A plug is locked to a nylon connector body by two screws, and each needs a durable thread in the body's flange. This part provides one of them.

- Screw: M2.5 x 0.45, entering from the flange's top face, square to it. It is done up and undone with a screwdriver at every service.
- Flange: injection-moulded nylon, 6.3 mm thick here. The plug's cavity begins 2.3 mm from the screw's axis, and some nylon must remain between.
- Load: up to 50 N of pull, if one screw takes it all, and the tightening torque. The part may neither turn nor pull out.
- Indoor cabinet air, -40 to 105 °C; it carries no current.
- Quantity: 200,000 a year.

Repeated screwing would wear a thread cut in nylon, so the thread is in metal. Free-cutting brass C360 is turned, knurled, tapped and parted off in one set-up, then nickel plated.

The bush is 3.6 mm across, which leaves about 0.5 mm of nylon towards the plug's cavity, and 5 mm long, which gives nearly eleven turns of thread. The nylon is moulded round it. Twenty-four shallow knurl grooves stop it turning. A ring groove 1 mm wide, cut down to 3.2 mm diameter, fills with nylon and stops it pulling out: 50 N over π x 3.6 x 1 mm² is only 4.4 MPa of shear.

The lower 0.8 mm is a plain pilot of 3.2 mm. A 0.2 mm chamfer at the top leads the screw in.

CAD program (CadQuery, mm):

```python
"""Insert. Knurled bush, its top face at z = 0."""

import cadquery as cq

THREAD = 2.5
INSERT_D, INSERT_SINK, KNURLS, KNURL_DEPTH = 3.6, 0.2, 24, 0.08
INSERT_L, RING_D, RING_Z, RING_W, PILOT_L = 5, 3.2, 2, 1, 0.8  # ring groove against pull-out, and pilot end

bush = (
    cq.Workplane("XZ")
    .polyline([
        (THREAD / 2, -INSERT_L), (RING_D / 2, -INSERT_L), (RING_D / 2, PILOT_L - INSERT_L),
        (INSERT_D / 2, PILOT_L - INSERT_L), (INSERT_D / 2, 0), (THREAD / 2 + INSERT_SINK, 0),
        (THREAD / 2, -INSERT_SINK),
    ])
    .close()
    .revolve(360, (0, 0, 0), (0, 1, 0))
)
knurls = (
    cq.Workplane("XY")
    .polarArray(INSERT_D / 2, 0, 360, KNURLS)
    .polygon(4, 2 * KNURL_DEPTH)
    .extrude(PILOT_L - INSERT_L)
)
ring = (
    cq.Workplane("XY", origin=(0, 0, -RING_Z))
    .circle(INSERT_D)
    .circle(RING_D / 2)
    .extrude(-RING_W)
)

result = bush.cut(knurls).cut(ring)
```
